- Clamps the PTFE seal on top of a rocking vacuum-pump piston, and forms the piston's crown.
- Datum: the seal's top face, on the piston's axis.
- Seal: a washer with a 44 mm hole, bent down at its edge in a 60 mm bore.
- Below it the piston has a recess: 43.9 across and 3.4 deep, tapering to 16 across at 7.8 deep.
- One central countersunk M5 screw holds everything with 3 kN.
- Above, at top of stroke, a flat plate stands 2.0 mm away. A shim under the seal, picked by gauge in steps of 0.05, sets the crown's gap to it. A 6 mm screw head hangs 1.15 below it on the axis, with a 10 mm wide clamp at 0.35.
- The piston tilts up to 5.5°, and its rim rises about 0.5 mm just off top centre.
- Trapped air spoils the vacuum, so fill the space as far as is safe.
- Gas load 270 N. 40,000 a year.

Every cubic millimetre above the seal costs vacuum, so the crown comes to 1.8 mm, just 0.2 below the plate. It can't be flat: the rim would rise into the plate. From a radius of 10 it slopes down by 0.5 at the edge, which leaves about 0.14 mm at the closest moment. A well 14 across and 1.2 deep swallows the hanging screw head with 0.25 to spare.

The rim is 58.8 mm across, which clears the bore when tilted and covers the clamped part of the seal.

Underneath, a 43.8 pilot centres it, and a cone runs down to a 16 mm boss, 7.2 deep. The cone carries the screw's force out to the seal without the disc dishing. Both stop 0.6 mm above the recess, so the seal takes all 3 kN: about 3 MPa over its clamped ring.

It is die-cast in A380; pilot, clamping face, crown and rim are turned.

The part in OpenSCAD (millimetres):

```openscad
// Cup retainer.

$fn = 96;

retainer_d = 58.8;
retainer_t = 1.8;
crown_r = 10;
crown_drop = 0.5;
well_d = 14;
well_l = 1.2;
pilot_d = 43.8;
pilot_l = 2.8;
boss_d = 16;
boss_l = 7.2;

// It bears on the cup alone, so that the screw's whole 3 kN clamp the cup.
module retainer_profile() {
    r = retainer_d / 2;
    pilot = pilot_d / 2;
    well = retainer_t - well_l;

    polygon([
        [2.75, -boss_l],
        [boss_d / 2, -boss_l],
        [pilot, -pilot_l],
        [pilot, 0],
        [r, 0],
        [r, retainer_t - crown_drop],
        [crown_r, retainer_t],
        // a well for the screw head that hangs from the plate; countersunk for ISO 10642 M5
        [well_d / 2, retainer_t],
        [5.8, well],
        [5.6, well],
        [2.9, well - 2.7]
    ]);
}

rotate_extrude()
    retainer_profile();
```
